Halfway along a welding table, a leg stands directly under a cross rib, and this plate ties the two together and spreads up to 9.7 kN into the walls around. Measured from the leg's axis, the rib, 10 mm thick, stands on the plate along x = 0. The table's side wall has its inner face at y = +142.4 mm, with a notch 559.8 mm long and 10 mm deep in its lower edge. Ribs face the leg at x = ±299.8 mm, notched at y = ±117.5 mm, and at y = −147.4 mm, notched at x = ±34.9 and ±269.9 mm; these notches are 21 mm wide and 10 mm deep. A 172 mm square leg flange bolts on from below with four M12 screws on a 127 mm square, into nuts with 14.8 mm pilots. Grit must come out, and 400 plates are needed a year.

Because the leg sits on a rib line, a plate one bay long would end under the leg. This one spans both bays, so the nearest full-height ribs carry its two ends while the middle rib stands on it.

It is laser cut from 10 mm S355. An edge 558.8 mm long passes through the side wall's notch and bears on its roof, with a weld pocket 25 mm wide at the middle. Eight lugs, 19 mm wide, reach 9 mm into the ribs' notches. Between them the edge stands 1 mm off the rib faces, which gives the weld its root gap.

Two hand holes of 127 × 178 mm, centred 178 mm from the leg, let grit out and a hand in. They leave a solid band 229 mm wide under the rib, so the flange has 28.5 mm of plate beyond it on each side. Four 15.2 mm holes centre the nuts.

The part in CadQuery (millimetres):

```python
"""Middle mounting plate. About the leg's axis, two bays long; the apron lies toward +y."""

import cadquery as cq

IN = 25.4
PLATE = 10  # top, aprons, ribs, mounting and end plates: levelled coil plate within 0.3, the stock nearest 3/8 in
BAY = 12 * IN  # rib pitch
TAB_SINK = 1  # the lugs end this far short of the ribs' far faces
WINDOW_R = 19
MOUNT_TAB, MOUNT_POCKET = 10 * IN, 25  # the tab in the apron's lower edge is one bay longer than MOUNT_TAB; the weld pocket is in its middle
LUG_W, ROOT_GAP = 19, 1  # a mounting plate's lugs bear in notches of the ribs, and its edges stand clear for the weld
HAND_HOLE_W, HAND_HOLE_L, HAND_HOLE_X = 127, 178, 178  # in the middle mounting plates
HEAD_SPAN = 5 * IN
PILOT_HOLE = 15.2
TAB_H = PLATE - TAB_SINK
MOUNT_W = BAY - PLATE / 2 - ROOT_GAP  # from the apron's face to the rib
LUG_SPAN, LUG_REACH = MOUNT_TAB - LUG_W, (BAY - PLATE) / 2 + TAB_H  # two lugs a bay along each rib; their tips from the bay's middle

hand_holes = (
    cq.Workplane("XY")
    .rarray(2 * HAND_HOLE_X, 1, 2, 1)
    .rect(HAND_HOLE_W, HAND_HOLE_L)
    .extrude(PLATE)
    .edges("|Z")
    .fillet(WINDOW_R)
)

plate = (
    cq.Workplane("XY")
    .rect(2 * MOUNT_W, MOUNT_TAB)
    .extrude(PLATE)
    .moveTo(0, (BAY - MOUNT_W) / 2)
    .rect(BAY + MOUNT_TAB, MOUNT_W)
    .extrude(PLATE)
    .moveTo(0, BAY / 2)
    .rect(MOUNT_POCKET, 2 * PLATE)
    .cutBlind(PLATE)
    # lugs under the cross ribs
    .rarray(1, LUG_SPAN, 1, 2)
    .rect(BAY + 2 * LUG_REACH, LUG_W)
    .extrude(PLATE)
    # and under the long rib
    .pushPoints([(x + dx, -LUG_REACH / 2) for x in (-BAY / 2, BAY / 2) for dx in (-LUG_SPAN / 2, LUG_SPAN / 2)])
    .rect(LUG_W, LUG_REACH)
    .extrude(PLATE)
    .rarray(HEAD_SPAN, HEAD_SPAN, 2, 2)
    .circle(PILOT_HOLE / 2)
    .cutBlind(PLATE)
    .cut(hand_holes)
)

result = plate
```
